Each powered unit shows its state by a light at the front, but the lamp sits on a circuit board deep inside. Bring that light forward.

Datum: the middle of the front opening, x going back. The opening is 9.94 x 3.94 mm, in a 2.5 mm plastic wall, and has to hold the part. At x = 70 the part crosses the edge of a steel panel that lies 2 mm below the datum. A steel lid lies 2.5 mm above the datum over the rest of the way, and a foam block begins at x = 324.

The lamp is at x = 311 and shines straight up. Its board is 47 mm below the datum, 16 mm in the slimmest unit; the same part should serve both. The only load is its own weight. Indoors, dry. 7,500 a year.

Light arrives from below and has to leave forwards, so the part is a straight bar with a 45 degree mitre over the lamp. Acrylic reflects inside wherever light strikes at more than about 42 degrees from the normal, so a vertical ray turns forward at the mitre without a mirror coating, and the long flat faces keep it in.

The bar is sawn from 10 x 4 mm acrylic strip, which needs no tool for a shape with one slanted cut. The mitre is polished after sawing, as a rough face would scatter the light instead of turning it forward. The 4 mm height fits between panel edge and lid, which stand 4.5 mm apart. In a front opening of 9.94 x 3.94 mm the section would be 0.06 mm oversize both ways, a press fit without glue. Bought strip is too uneven for that: its 4 mm vary by about 0.2 mm either way, so some bars would sit loose and others not enter. The designer of the plastic wall is therefore asked for an opening of 10.4 x 4.4 mm about the same middle. It lets in even a bar 4.2 mm high, with 0.2 mm to spare, and a drop of neutral silicone holds the bar in it.

The mitre runs from 309 mm at the top to 313 mm at the bottom. Its middle lies over the lamp at 311 mm, and 11 mm stay free before the foam. The bar is the same for both board heights, as only the air gap below it changes.

The part in CadQuery (millimetres):

```python
"""Light pipe."""

import cadquery as cq

PIPE = (10, 4)  # bought strip, held by a drop of silicone in an opening of 10.4 x 4.4
PIPE_L = 311

half = PIPE[1] / 2

# the mitre looks down on the board's lamp
pipe = (
    cq.Workplane("XZ")
    .polyline([(0, -half), (PIPE_L + half, -half), (PIPE_L - half, half), (0, half)])
    .close()
    .extrude(PIPE[0] / 2, both=True)
)

result = pipe
```
